Roof and long sides are needed for the dark, 37 °C chamber of a microplate reader, 1,200 a year; the roof also carries a lens bar that sends eight beams down into the plate. Take x in mm from the left end wall's outer face, y rearward from the beam axis and z from the chassis top. The two end walls, 8 thick, have their outer faces at x 0 and 350, span y -76 to +92 and end at z 67 with corners rounded 2; they offer M3 threads at x 4 and 346, y ±42, and the right one has 3 mm dowels at x 346, y -60 and +76. The lens bar weighs about 2 N with its detectors and stands on the roof at x 221, with beams up to 4 wide at 9 pitch, M3 screws from below at y ±41.5, and dowels at x 214.5, y ±41.5. A door frame begins at x 350, and the main board at y 103.

Two end walls already stand, so one folded channel can close the rest of the chamber without a seam along its top. It is laser-cut from 2 mm aluminium 5052-H32, which folds well, and bent down at both sides. Black anodising absorbs stray light.

The lens bar must not sink out of line. Taken as a plain strip 168 mm wide that spans the 168 mm between the folded sides, the roof bends 2 x 168³ / (48 x 70,000 x 112) = 0.03 mm under it.

Dowel holes of 3.1 mm are drilled in a jig. They tie the lens bar to the hood and the hood to the right wall, so the beams do not depend on screw clearance. Eight 5 mm holes pass the 4 mm beams with 0.5 mm to spare all round.

The sides clear the end walls by 0.3 mm and stop 0.3 mm above the chassis, so the roof seats on the walls and nowhere else. The hood also ends 0.3 mm short of the door frame.

The part in CadQuery (millimetres):

```python
"""Hood. The brief's zero point lies at x 79, y 102, z 60 here; the axes point the same way."""

import cadquery as cq

AXIS_Y = 102
WELL_PITCH = 9
DECK = 60
CHAMBER_X, CHAMBER_Y, CHAMBER_Z, END_T, HOOD_T = (79, 429), (26, 194), 127, 8, 2
END_SCREWS_Y = (60, 144)
END_DOWELS_Y = (42, 178)
READ_X = 300
BAR_SCREWS_Y = (-41.5, 41.5)
DOWEL_X = -6.5
CLEAR = {3: 3.4, 4: 4.5}
DOWEL_FREE = 3.1


def mid(span):
    return (span[0] + span[1]) / 2


def length(span):
    return span[1] - span[0]


END_XS = (CHAMBER_X[0] + END_T / 2, CHAMBER_X[1] - END_T / 2)
END_SCREWS = [(x, y) for x in END_XS for y in END_SCREWS_Y]
END_DOWELS = [(END_XS[1], y) for y in END_DOWELS_Y]
CHANNELS = [(k - 3.5) * WELL_PITCH for k in range(8)]
HOOD_TOP = CHAMBER_Z + HOOD_T
BEAMS = [(READ_X, AXIS_Y + y) for y in CHANNELS]
BAR_SCREWS = [(READ_X, AXIS_Y + y) for y in BAR_SCREWS_Y]
BAR_DOWELS = [(READ_X + DOWEL_X, AXIS_Y + y) for y in BAR_SCREWS_Y]

(y0, y1), foot = (CHAMBER_Y[0] - 0.3, CHAMBER_Y[1] + 0.3), DECK + 0.3


def block(grow):
    """The inside of the hood, grown at the sides and the top, with its upper edges rounded."""
    return (
        cq.Workplane("XY", origin=(CHAMBER_X[0], mid((y0, y1)), foot))
        .box(
            length(CHAMBER_X) - 0.3,
            y1 - y0 + 2 * grow,
            CHAMBER_Z - foot + grow,
            centered=(False, True, False),
        )
        .edges("|X and >Z")
        .fillet(HOOD_T + grow)
    )


hood = block(HOOD_T).cut(block(0))

# The holes in the roof of the hood.
result = (
    hood.copyWorkplane(cq.Workplane("XY", origin=(0, 0, HOOD_TOP)))
    .pushPoints(END_SCREWS + BAR_SCREWS)
    .hole(CLEAR[3])
    .pushPoints(BEAMS)
    .hole(5)
    .pushPoints(END_DOWELS + BAR_DOWELS)
    .hole(DOWEL_FREE)
)
```
